This body joins a prosthetic knee's socket coupling to its two upper pivots. Datum: the front pivot's axis.

- **Front pivot:** a 10 mm axle in two bought bushes, 12 mm outside and 10 mm long. Thrust faces 40.8 mm apart.
- **Rear pivot:** 24.1 mm behind and 2.9 mm below. Two conical bushings, 16 mm across at mouths 17 mm apart, 15° a side, with an 11.8 mm bore between. A 2 mm pin from behind locks each, 5.5 mm from the middle.
- **Beside the rear pivot:** 20 mm rings and links with 21 mm eyes turn.
- **Coupling:** a flat seat 12.1 mm above, centred 11.9 mm behind. The socket anchor's hub, 31 mm wide, stands on it. A core clamps the hub: its 12.95 mm square tenon enters 4.6 mm, drawn down by an M8 cap screw from below with 25 kN.
- **Walking loads:** 4.2 kN on a front bush, 1.8 kN on each rear bushing.
- Nothing may hang more than 19 mm below the datum.
- Sweat and splashes; 1,500 a year.

Two pivots, a deck and a screw have to share very little height, so the screw goes between the pivots. Its 8.5 mm hole leaves 1.6 mm to the front bore and 2.1 mm to the rear one. The thin front wall lies at mid width, where no bush bears. The screw head's recess comes within 1 mm of the rear seat.

An investment casting in stainless 420 gives the arched underside and the wide deck without milling a block. It is hardened to 32 HRC, and the pivot bores and cones are ground afterwards so that they stay parallel.

The front barrel runs out to 40.8 mm, with thicker collars at its ends behind the thrust faces. The rear boss is only 17 mm wide, which leaves room for rings and links. It has a 3 mm wall round the mouths of the cones.

The tenon's pocket is 13 mm square and 5 mm deep, so the tenon can't bottom before the joint clamps. The screw's seat lies 14.2 mm below the pocket's floor. The lowest boss hangs 13.9 mm below the datum.

The part in FreeCAD (millimetres):

```python
"""Upper body. X runs along the pivots, -Y is the front and Z is up. The datum, the front pivot's axis, lies at y = -7.4, z = 117.9."""

import FreeCAD as App
import Part
from FreeCAD import Vector
from math import acos, atan2, degrees, hypot, radians, tan

X_AXIS, Y_AXIS, Z_AXIS = Vector(1, 0, 0), Vector(0, 1, 0), Vector(0, 0, 1)


def turned(v, angle):
    """A vector of the side view or the plan, turned anticlockwise."""
    return App.Rotation(Z_AXIS, angle).multVec(v)


FRONT_LENGTH, FRONT_LEAN = 87, 11
REAR_LENGTH, REAR_LEAN = 82, 6.5
D = Vector(-24, 32.5, 0)  # lower front pivot
C = Vector(26, 33.5, 0)  # lower rear pivot
A = D + turned(Vector(0, FRONT_LENGTH, 0), -FRONT_LEAN)  # upper front pivot
B = C + turned(Vector(0, REAR_LENGTH, 0), REAR_LEAN)  # upper rear pivot
BORE, LEAD_IN = 12, 0.4  # front bores of the bodies
FRONT_INNER = 21.5  # half the width between the front links
REAR_FACE = 8.5
WEB_HALF, RING_ROOM_R = 9, 11.4  # the webs that carry the rear bosses, and the room beside these
THRUST_T = 1
END_PLAY = 0.2  # room for the scatter of two stock washers; the sprung cones of the rear pivots centre the bodies
CONE_D, CONE_SLOPE, WAIST_D = 16, 15, 11.8  # seats of the slotted bushings, and the bore between them
LOCK_PIN_D = 2
LOCK_PIN_LENGTH = 5
LOCK_PIN_X = 5.5
LOCK_PIN_TIP = 6.2
BODY_EDGE = 1
COLLAR_R, COLLAR_STEP, BARREL_R, UPPER_REAR_R = 11.5, 1.5, 10.5, 11
DECK, DECK_HEEL, DECK_HEEL_R = 130, Vector(6, 16, 0), 6  # the deck is as wide as the anchor's hub, and stands out over the rings
BELLY, BELLY_R = 110.8, 18  # seat of the core screw, and the arch between the bosses
COUPLING_Y = 4.5
TENON = 13
TENON_R = 2.5
TENON_DEPTH = 5
CORE_HOLE = 8.5
CORE_COUNTERBORE = 13.5
HUB_R = 15.5
FRONT_FACE = FRONT_INNER - THRUST_T - END_PLAY / 2  # half the width over the bodies' ground pads


def side(place, x=0):
    """A place of the side view as a point in space."""
    return Vector(x, place.x, place.y)


def belt_runs(*circles):
    """The straight runs of a belt round circles (centre, radius), given anticlockwise."""
    runs = []
    for (p, rp), (q, rq) in zip(circles, circles[1:] + circles[:1]):
        out = turned((q - p).normalize(), -degrees(acos((rp - rq) / (q - p).Length)))
        runs.append((p + out * rp, q + out * rq))
    return runs


def belt(*circles):
    """The face inside that belt."""
    runs = belt_runs(*circles)
    edges = []
    for (start, end), (after, _), (centre, radius) in zip(runs, runs[1:] + runs[:1], circles[1:] + circles[:1]):
        first, last = [atan2(p.y - centre.y, p.x - centre.x) for p in (end, after)]
        edges.append(Part.LineSegment(start, end).toShape())
        edges.append(Part.ArcOfCircle(Part.Circle(centre, Z_AXIS, radius), first, last).toShape())
    return Part.Face(Part.Wire(edges))


def triangle_side(base, near, far):
    """The side of length near that lies clockwise of base, in a triangle whose third side is far."""
    angle = degrees(acos((near**2 + base.Length**2 - far**2) / (2 * near * base.Length)))
    return turned(Vector(base).normalize(), -angle) * near


def rims(part, x):
    """The edges centred in the plane square to X at that place."""
    return [e for e in part.Edges if abs(e.CenterOfMass.x - x) < 1e-4]


def turned_piece(points):
    """The solid of revolution about X with that profile, given as (x, radius)."""
    outline = [Vector(x, r, 0) for x, r in points]
    face = Part.Face(Part.makePolygon(outline + outline[:1]))
    return face.revolve(Vector(0, 0, 0), X_AXIS, 360)


def pivot_bore(half, bore=BORE, mouth=BORE + 2 * LEAD_IN, slope=45):
    """The room of a pivot bore along X, with a cone at each mouth."""
    depth = (mouth - bore) / 2 / tan(radians(slope))
    return turned_piece([(-half, 0), (half, 0), (half, mouth / 2), (half - depth, bore / 2), (depth - half, bore / 2), (-half, mouth / 2)])


def ring_room(pivot, way, corner=BODY_EDGE):
    """The room beside a rear boss, for the disc spring, the ring and a rear link's eye."""
    room = Part.makeCylinder(RING_ROOM_R, 4 * FRONT_FACE, side(pivot, way * REAR_FACE), X_AXIS * way)
    return room.makeFillet(corner, rims(room, way * REAR_FACE))


def lock_pins(pivot):
    """The tips of the two pins that hold a rear pivot's bushings."""
    return [side(pivot + Vector(LOCK_PIN_TIP, 0, 0), x) for x in (-LOCK_PIN_X, LOCK_PIN_X)]


def friction_bore(pivot):
    """The room of a rear pivot: its bore, the bushings' seats and the holes of their pins."""
    room = pivot_bore(REAR_FACE, WAIST_D, CONE_D, CONE_SLOPE).translated(side(pivot))
    return room.fuse([Part.makeCylinder(LOCK_PIN_D / 2, LOCK_PIN_LENGTH, tip, Y_AXIS) for tip in lock_pins(pivot)])


def hub_outline(heel, radius):
    """Round about the coupling's axis, with two corners at the rear."""
    return belt((Vector(0, COUPLING_Y, 0), HUB_R), (heel, radius), (Vector(-heel.x, heel.y, 0), radius))


def upper_casting():
    """The upper body's cast shape."""
    arch = A + triangle_side(B - A, BARREL_R + BELLY_R, UPPER_REAR_R + BELLY_R)
    chin, tail = A + (arch - A).normalize() * BARREL_R, B + (arch - B).normalize() * UPPER_REAR_R
    crown = arch + ((chin + tail) * 0.5 - arch).normalize() * BELLY_R
    start, end = belt_runs((B, UPPER_REAR_R), (A, BARREL_R))[0]
    rear, front = B + Vector(UPPER_REAR_R, 0, 0), A - Vector(BARREL_R, 0, 0)
    chin, crown, tail, rear, start, end, front = [side(p, -WEB_HALF) for p in (chin, crown, tail, rear, start, end, front)]
    outline = Part.Wire([
        Part.Arc(chin, crown, tail).toShape(),
        Part.Arc(tail, rear, start).toShape(),
        Part.LineSegment(start, end).toShape(),
        Part.Arc(end, front, chin).toShape(),
    ])
    web = Part.Face(outline).extrude(Vector(2 * WEB_HALF, 0, 0))
    # Collars of the front pivot
    ring = turned_piece([
        (WEB_HALF, 0),
        (WEB_HALF, BARREL_R),
        (WEB_HALF + COLLAR_STEP, COLLAR_R),
        (FRONT_FACE - LEAD_IN, COLLAR_R),
        (FRONT_FACE, COLLAR_R - LEAD_IN),
        (FRONT_FACE, 0),
    ])
    ring = ring.makeFillet(BODY_EDGE, rims(ring, WEB_HALF + COLLAR_STEP))
    collars = [r.translated(side(A)) for r in (ring, ring.mirror(Vector(0, 0, 0), X_AXIS))]
    # Deck
    deck = hub_outline(DECK_HEEL, DECK_HEEL_R).translated(Vector(0, 0, A.y)).extrude(Vector(0, 0, DECK - A.y))
    part = web.fuse(collars + [deck]).removeSplitter()
    return part.cut([ring_room(B, way) for way in (1, -1)])


part = upper_casting()
part = part.cut(pivot_bore(FRONT_FACE).translated(side(A)))
part = part.cut(friction_bore(B))

# Pocket for the core's tenon, and the seat of its screw
pocket = Part.makeBox(TENON, TENON, TENON_DEPTH, Vector(-TENON / 2, COUPLING_Y - TENON / 2, DECK - TENON_DEPTH))
pocket = pocket.makeFillet(TENON_R, [e for e in pocket.Edges if abs(e.Length - TENON_DEPTH) < 1e-4])
part = part.cut(pocket).removeSplitter()
mouth = [e for e in part.Edges if all(abs(v.Z - DECK) < 1e-4 and hypot(v.X, v.Y - COUPLING_Y) < TENON for v in e.Vertexes)]
part = part.makeChamfer(LEAD_IN, mouth)
seat = Vector(0, COUPLING_Y, BELLY)
part = part.cut(Part.makeCylinder(CORE_HOLE / 2, DECK - BELLY, seat))
part = part.cut(Part.makeCylinder(CORE_COUNTERBORE / 2, UPPER_REAR_R, seat, -Z_AXIS))

result = part.removeSplitter()
Part.show(result)
```
